On top of a 22 mm stainless tube sits a plastic receiver box that crews take off by hand. Design the piece between them. From the tube's axis, the box's M5 thread lies 28 mm to one side, in an ear 14 mm across with a flat underside; the box itself begins at 35 mm, flush with the ear, and ends at 127 mm, over its lid. The box is fixed from below with a wing screw. Someone may lean on its far end with 50 N. The piece lives outdoors and in wet pipes, and it also has to cover the tube's open top. One goes on each of 24 machines a year.

The job is a short shelf, and a flat plate does it. It is laser-cut from 5 mm 304 stainless, the same steel as the tube, so it is welded on and needs no coating.

The outline is a slot shape, 54 mm long and 26 mm wide. Round the 22 mm tube that leaves a 2 mm rim for the weld, and the plate closes the tube's top. The other end carries a 5.5 mm hole, 28 mm from the tube's axis, for the M5 wing screw.

The plate runs 13 mm past the hole, so its end reaches 6 mm under the box and supports it against tipping. With 50 N at the box's far end, the moment at the screw's hole is 50 x 99 = 4,950 N mm. Over the 20.5 x 5 mm left beside the hole that is 58 MPa, well within the steel's strength.

CAD program (build123d, mm):

```python
"""Mast arm."""

from build123d import *

CLEAR = {3: 3.4, 4: 4.5, 5: 5.5, 6: 6.6, 8: 9, 10: 11}  # ISO 273 medium
ARM_T = 5
ARM_W = 26
ARM_L = 28


def on(plane, points):
    return [Location(plane) * Pos(*p) for p in points]


DOWN = (Align.CENTER, Align.CENTER, Align.MAX)


def holes(plane, points, diameter, depth):
    with Locations(*on(plane, points)):
        Cylinder(diameter / 2, depth, align=DOWN, mode=Mode.SUBTRACT)


with BuildPart() as part:
    with BuildSketch():
        SlotCenterPoint((-ARM_L / 2, 0), (0, 0), ARM_W)
    extrude(amount=ARM_T)
    holes(Plane.XY.offset(ARM_T), [(-ARM_L, 0)], CLEAR[5], ARM_T)

result = part.part
```
